- Joins two neighbouring terminals on a hot resistor bank, end to end along one rod.
- The terminals are M5 studs 36.5 mm apart, each standing on a flat tab 12.7 mm wide. Both tabs lie in one plane.
- The spacing can be out by up to 0.8 mm, as the studs sit on fired porcelain.
- A conical spring washer, 11 mm across, and a nut press on it at each stud.
- Up to 8 A, continuous, if a link in parallel with it works loose, beside wire at up to 410 °C.
- It comes off whenever an element is changed, and goes back on.
- 4,000 a year.

A flat bar with two holes does the job. Copper would carry more current but scale in this heat, so it is stainless 304, laser-cut and tumbled.

The bar is 14 × 1.5 mm. Beside a hole (14 − 5.8) × 1.5 = 12.3 mm² is left, and 8 A makes 0.65 A/mm², so the poorer conductor costs little heat. The width also covers the 11 mm washer.

Holes of 5.8 mm on 5 mm studs let the spacing vary by 0.8 mm either way. The bar runs 8 mm past each hole centre, which makes it 52.5 mm long. It is the same either way up and either way round, so it can't go back on wrongly.

The model, in build123d:

```python
"""Short link."""

from functools import cache
from math import hypot
from build123d import *

ROD_ACROSS = 63.5
ROD_DROP = 20
ROD_PITCH = hypot(ROD_ACROSS, ROD_DROP)
CORE_L = 187
HEAD_L = 11
NECK_L = 13.5
CUSHION_T = 1
BAND_Y = CORE_L / 2 - HEAD_L - NECK_L / 2
LINK_W, LINK_T, LINK_END, LINK_HOLE = 14, 1.5, 8, 5.8  # coarse clearance for M5, ISO 273
LINKS = {"Short link": (CORE_L + CUSHION_T - 2 * BAND_Y, 2), "Cross link": (ROD_PITCH, 2), "Long link": (ROD_PITCH, 3)}  # pitch, holes


@cache
def make_link(name):
    pitch, holes = LINKS[name]
    with BuildPart() as link:
        with BuildSketch():
            RectangleRounded(pitch * (holes - 1) + 2 * LINK_END, LINK_W, 1)
            with GridLocations(pitch, 0, holes, 1):
                Circle(LINK_HOLE / 2, mode=Mode.SUBTRACT)
        extrude(amount=LINK_T)
    return link.part


result = make_link('Short link')
```
